All heights are from the top face of a reducer's input sleeve, on the robot's vertical swivel axis.

- Job: pass the swivel motor's torque to that sleeve, while cables rise through the middle.
- Sleeve: centring bore of 140 mm, 13 deep; six M8 threads on a 164 mm circle.
- Pinion: 28 teeth, module 2.5, 20°, its axis 175 mm away, its teeth from -1 to +25. Ratio 4:1.
- The gear turns round a fixed tube on two ball bearings, 100 x 125 x 13, stacked from -2 to +24. Their outer rings turn against the load.
- Room: a chamber of 296 mm diameter with its ceiling at +32.
- Peak torque 290 N m at the gear, up to 833 rpm, in grease.
- Backlash 0.25 mm, of which the pinion gives 0.08. Flanks can't be ground after hardening.
- 400 a year.

A 4:1 ratio with 28 teeth gives 112 teeth, and a pitch diameter of 280 mm fits the 175 mm centres. The tip is 285 mm, which clears the chamber by 5.5 mm all round.

I make it as a plain ring, 24 mm thick, with no web. It is turned, drilled, hobbed and case-hardened 0.5 mm deep in 16MnCr5. At peak the tooth force is 290 / 0.14 = 2,070 N, or about 77 MPa at the root.

- The teeth are thinned by 0.17 mm, the rest of the backlash, since the hob cuts the finished flanks.
- A spigot of 139.96 mm, 12 long, centres the gear in the sleeve.
- The bearing seat is ground to 124.98 mm, so the turning outer rings are pressed. A 119 mm shoulder stops them at -2.
- The M8 heads sink into 9 mm counterbores: the gap to the ceiling is 8 mm, just a head's height.

The part in FreeCAD (millimetres):

```python
"""Centre gear. Heights here are from the floor under the robot: the top face of the reducer's input sleeve is at z = 322."""

import math
import FreeCAD as App
import Part
from FreeCAD import Vector

CLEAR = {8: 9}
EDGE = 0.5
SLIP = 0.04
SNUG = 0.02  # the interference of the one ring that turns against its load (k5, M6)
CENTRE_THINNED = 0.17  # what comes off each tooth for play
PRESSURE_ANGLE = 20

MODULE = 2.5
COUNT = 112
BOTTOM, START, END = 310, 322, 346  # end of the spigot, then the two sides of the toothed rim
SHOULDER = 320
TIP = MODULE * (COUNT + 2)
CENTRE_SPIGOT = 140 - SLIP
BORE = 119
POCKET = 125 - SNUG  # ball bearing 6820 C3


def polar(radius, angle, level=0):
    return Vector(radius * math.cos(math.radians(angle)), radius * math.sin(math.radians(angle)), level)


def ring(radius, count, level=0):
    return [polar(radius, 360 * k / count, level) for k in range(count)]


def turned(section):
    """Revolves a section of corners (diameter, z)."""
    points = [Vector(d / 2, 0, z) for d, z in section]
    face = Part.Face(Part.makePolygon(points + points[:1]))
    # Start the revolution in a gap, so that its seam does not divide a tooth
    face.rotate(Vector(0, 0, 0), Vector(0, 0, 1), 180 / COUNT)
    return face.revolve(Vector(0, 0, 0), Vector(0, 0, 1), 360)


def half_tooth(module, count, radius, backlash):
    """Half the angle that an involute tooth spans at that radius."""
    pitch_radius, pressure = module * count / 2, math.radians(PRESSURE_ANGLE)
    roll = math.acos(min(1, pitch_radius * math.cos(pressure) / radius))
    return math.degrees((math.pi * module / 2 - backlash) / (2 * pitch_radius) + math.tan(pressure) - pressure - math.tan(roll) + roll)


def flanks(level):
    """Three points on each flank of the gear."""
    radii = [MODULE * (COUNT / 2 + height) for height in (-1.25, 0, 1.02)]
    angles = [half_tooth(MODULE, COUNT, radius, CENTRE_THINNED) for radius in radii]
    return [[polar(radius, 360 * k / COUNT + side * angle, level) for radius, angle in zip(radii, angles)][::-side]
            for k in range(COUNT) for side in (-1, 1)]


def toothed(low, high):
    """A prism with the outline of the teeth."""
    edges = []
    bends = flanks(low)
    for here, following in zip(bends, bends[1:] + bends[:1]):
        edges.append(Part.Arc(*here).toShape())
        edges.append(Part.LineSegment(here[-1], following[0]).toShape())
    return Part.Face(Part.Wire(edges)).extrude(Vector(0, 0, high - low))


gear = turned([
    (CENTRE_SPIGOT - 2 * EDGE, BOTTOM),
    (CENTRE_SPIGOT, BOTTOM + EDGE),
    (CENTRE_SPIGOT, START),
    (TIP - 2 * EDGE, START),
    (TIP, START + EDGE),
    (TIP, END - EDGE),
    (TIP - 2 * EDGE, END),
    (POCKET + 2 * EDGE, END),
    (POCKET, END - EDGE),
    (POCKET, SHOULDER),
    (BORE + 2 * EDGE, SHOULDER),
    (BORE, SHOULDER - EDGE),
    (BORE, BOTTOM + EDGE),
    (BORE + 2 * EDGE, BOTTOM),
])

# Counterbored screw holes
gear = gear.cut([Part.makeCylinder(15 / 2, 10, at) for at in ring(82, 6, END - 9)])
gear = gear.cut([Part.makeCylinder(CLEAR[8] / 2, END - START + 2, at) for at in ring(82, 6, START - 1)])

result = gear.common(toothed(BOTTOM - 1, END + 1))
Part.show(result)
```
